- Cuts grass at the end of a rotating bar, and swings back when it hits something.
- Datum: its pivot's axis and the plane of the cut, z up.
- Pivot: a 19.7 mm shoulder from z 6.9 to 11.5, with a 32 mm bolt head below it down to z 1.9.
- The pivot circles at 160 mm radius and 3,200 rpm, clockwise seen from above; the cut may be 550 mm across at most.
- It must be able to turn all round its pivot. The bar's underside is at z 11.5, and bolt heads under the bar begin 119.5 mm from the pivot.
- It should also lift the grass and carry clippings along.
- Stones, stumps, sand; 1,000 a year.

The bolt head hangs lower than the eye, so a flat knife would drag it through the stubble. I crank the blade down 7 mm, and the head then runs 1.9 mm above the cut.

The blank is 4 mm 42CrMo4, laser-cut and bent soft at 10 mm radii, then hardened to 46 HRC. The leading edge is ground at 25 degrees with a 0.5 mm land. Behind it a wing bent up 22 degrees lifts the grass and passes 1.5 mm under the bar. The farthest corner is 116 mm from the pivot, so the knife clears the bar's bolts all round.

It weighs about 0.19 kg and pulls 0.19 × 0.214 × 335² = 4.6 kN. Across the 20 mm eye, 28 × 4 mm of steel takes that at 41 MPa. The crank adds bending of about 200 MPa in the 36 mm neck, which the hardened steel carries easily.

The part in OpenSCAD (millimetres):

```openscad
// Knife.

$fn = 96;

SWATH = 550;
KNIFE_PIVOT = 160;
KNIFE_T = 4;
KNIFE_W = 36;
KNIFE_HEEL_R = 24;
KNIFE_HOLE = 20;
// cranked, so that its bolt's head runs above the cut
KNIFE_DROP = 7;
KNIFE_KNEE = 28;
KNIFE_SLOPE = 18;
KNIFE_BEND_R = 10;
// the edge leads, the lift wing trails
KNIFE_LEAD = 8;
KNIFE_BEVEL = 25;
KNIFE_LAND = 0.5;
LIFT_L = 14;
LIFT_ANGLE = 22;
LIFT_MITRES = [8, 3];

KNIFE_EDGE_Y = -KNIFE_W / 2 - KNIFE_LEAD;
KNIFE_L = floor(sqrt(pow(SWATH / 2, 2) - pow(KNIFE_EDGE_Y, 2))) - KNIFE_PIVOT;
KNIFE_RAMP = (KNIFE_DROP - (2 * KNIFE_BEND_R + KNIFE_T) * (1 - cos(KNIFE_SLOPE))) / sin(KNIFE_SLOPE);
KNIFE_FLAT_X = KNIFE_KNEE + (2 * KNIFE_BEND_R + KNIFE_T) * sin(KNIFE_SLOPE) + KNIFE_RAMP * cos(KNIFE_SLOPE);

half = KNIFE_W / 2;
root = KNIFE_FLAT_X + 4;
outer_r = KNIFE_BEND_R + KNIFE_T;
lap = 1;  // overlap of joined pieces
eps = 0.01;

function polar(r, a) = r * [cos(a), sin(a)];
function arc(c, r, from, to, steps = 12) =
    [for (i = [0 : steps]) c + polar(r, from + (to - from) * i / steps)];

module heel() {
    translate([0, 0, KNIFE_DROP])
        linear_extrude(KNIFE_T)
            difference() {
                hull() {
                    circle(KNIFE_HEEL_R);
                    polygon([[0, 0], [KNIFE_KNEE, -half], [KNIFE_KNEE, half]]);
                }
                circle(KNIFE_HOLE / 2);
            }
}

// Both bends and the ramp between them, drawn from the side.
module crank() {
    knee = [KNIFE_KNEE, KNIFE_DROP - KNIFE_BEND_R];
    foot = [KNIFE_FLAT_X, outer_r];
    rotate([90, 0, 0])
        linear_extrude(KNIFE_W, center = true)
            polygon(concat(
                [[KNIFE_KNEE - lap, KNIFE_DROP + KNIFE_T]],
                arc(knee, outer_r, 90, 90 - KNIFE_SLOPE),
                arc(foot, KNIFE_BEND_R, 270 - KNIFE_SLOPE, 270),
                [[KNIFE_FLAT_X + lap, KNIFE_T], [KNIFE_FLAT_X + lap, 0]],
                arc(foot, outer_r, 270, 270 - KNIFE_SLOPE),
                arc(knee, KNIFE_BEND_R, 90 - KNIFE_SLOPE, 90),
                [[KNIFE_KNEE - lap, KNIFE_DROP]]
            ));
}

module flat() {
    linear_extrude(KNIFE_T)
        polygon([
            [KNIFE_FLAT_X, -half], [root, -half],
            [root + KNIFE_LEAD, KNIFE_EDGE_Y], [KNIFE_L, KNIFE_EDGE_Y],
            [KNIFE_L, half], [KNIFE_FLAT_X, half]
        ]);
}

// The bent wing, trimmed to its mitred outline square to its face.
module lift() {
    start = root + KNIFE_LEAD;
    c = [half, outer_r];
    end = 270 + LIFT_ANGLE;
    leg = polar(LIFT_L + lap, LIFT_ANGLE);
    intersection() {
        translate([start - lap, 0, 0])
            rotate([90, 0, 90])
                linear_extrude(KNIFE_L - start + 2 * lap)
                    polygon(concat(
                        [[half - lap, 0]],
                        arc(c, outer_r, 270, end),
                        [c + polar(outer_r, end) + leg, c + polar(KNIFE_BEND_R, end) + leg],
                        arc(c, KNIFE_BEND_R, end, 270),
                        [[half - lap, KNIFE_T]]
                    ));
        translate([0, half, outer_r])
            rotate([LIFT_ANGLE, 0, 0])
                translate([0, 0, -outer_r - lap])
                    linear_extrude(outer_r)
                        polygon([
                            [start, -outer_r], [KNIFE_L, -outer_r], [KNIFE_L, 0],
                            [KNIFE_L - LIFT_MITRES[1], LIFT_L],
                            [start + LIFT_MITRES[0], LIFT_L], [start, 0]
                        ]);
    }
}

module knife_blank() {
    heel();
    crank();
    flat();
    lift();
}

run = KNIFE_T / tan(KNIFE_BEVEL);
bevel = [
    [KNIFE_EDGE_Y - eps, KNIFE_LAND],
    [KNIFE_EDGE_Y, KNIFE_LAND],
    [KNIFE_EDGE_Y + run, KNIFE_LAND + KNIFE_T],
    [KNIFE_EDGE_Y - eps, KNIFE_LAND + KNIFE_T]
];

difference() {
    knife_blank();
    translate([KNIFE_FLAT_X, 0, 0])
        rotate([90, 0, 90])
            linear_extrude(KNIFE_L)
                polygon(bevel);
}
```
